A servo arm swings beside an ATV's thumb throttle. Design the piece on its end that touches the lever and pushes it.

Datum is the arm's front face. The arm is aluminium, 3 mm thick and about 7.7 mm wide there, with two tapped M3 through holes 8 mm apart along its length. The lever's edge passes up to 8 mm in front of that face, and slides a little along the piece as the arm turns.

The push is square to the arm's length: 25 N in normal use, and 91 N when the servo stalls on the lever's stop. It works outdoors in sun and dust. We need 300 a year.

The lever slides on this piece, so its sides are plain and its ends round, with no corner to catch: a block 15.6 mm long and 7.6 mm wide, no wider than the arm. At 9 mm high it covers the 8 mm where the lever may pass.

It is ASA for the sun, printed solid and upright. The layers then lie across the bending load, which pulls them apart. Two M3 screws through the full height squeeze them together and take it: 91 N at 8 mm, over the 3.5 mm from screw to chamfered edge, is 208 N, or 104 N a screw.

The holes are 3.3 mm, with 2.15 mm of plastic beside them. M3 x 12 screws fill the arm's 3 mm of thread and end flush with its back. Top and bottom edges are chamfered 0.3 mm.

The part in FreeCAD (millimetres):

```python
"""Finger."""

import FreeCAD as App
import Part
from FreeCAD import Vector

HORN_HOLE_PITCH = 8
FINGER_WIDTH, FINGER_HIGH, FINGER_CHAMFER = 7.6, 9, 0.3
FINGER_HOLE = 3.3

x = HORN_HOLE_PITCH / 2
r = FINGER_WIDTH / 2

slot = Part.Wire([
    Part.LineSegment(Vector(-x, -r, 0), Vector(x, -r, 0)).toShape(),
    Part.Arc(Vector(x, -r, 0), Vector(x + r, 0, 0), Vector(x, r, 0)).toShape(),
    Part.LineSegment(Vector(x, r, 0), Vector(-x, r, 0)).toShape(),
    Part.Arc(Vector(-x, r, 0), Vector(-x - r, 0, 0), Vector(-x, -r, 0)).toShape(),
])
finger = Part.Face(slot).extrude(Vector(0, 0, FINGER_HIGH))

# bottom and top outlines
rims = [e for e in finger.Edges if e.BoundBox.ZLength < FINGER_HIGH / 2]
finger = finger.makeChamfer(FINGER_CHAMFER, rims)

for hole_x in (-x, x):
    finger = finger.cut(Part.makeCylinder(FINGER_HOLE / 2, FINGER_HIGH + 2, Vector(hole_x, 0, -1)))

result = finger
Part.show(result)
```
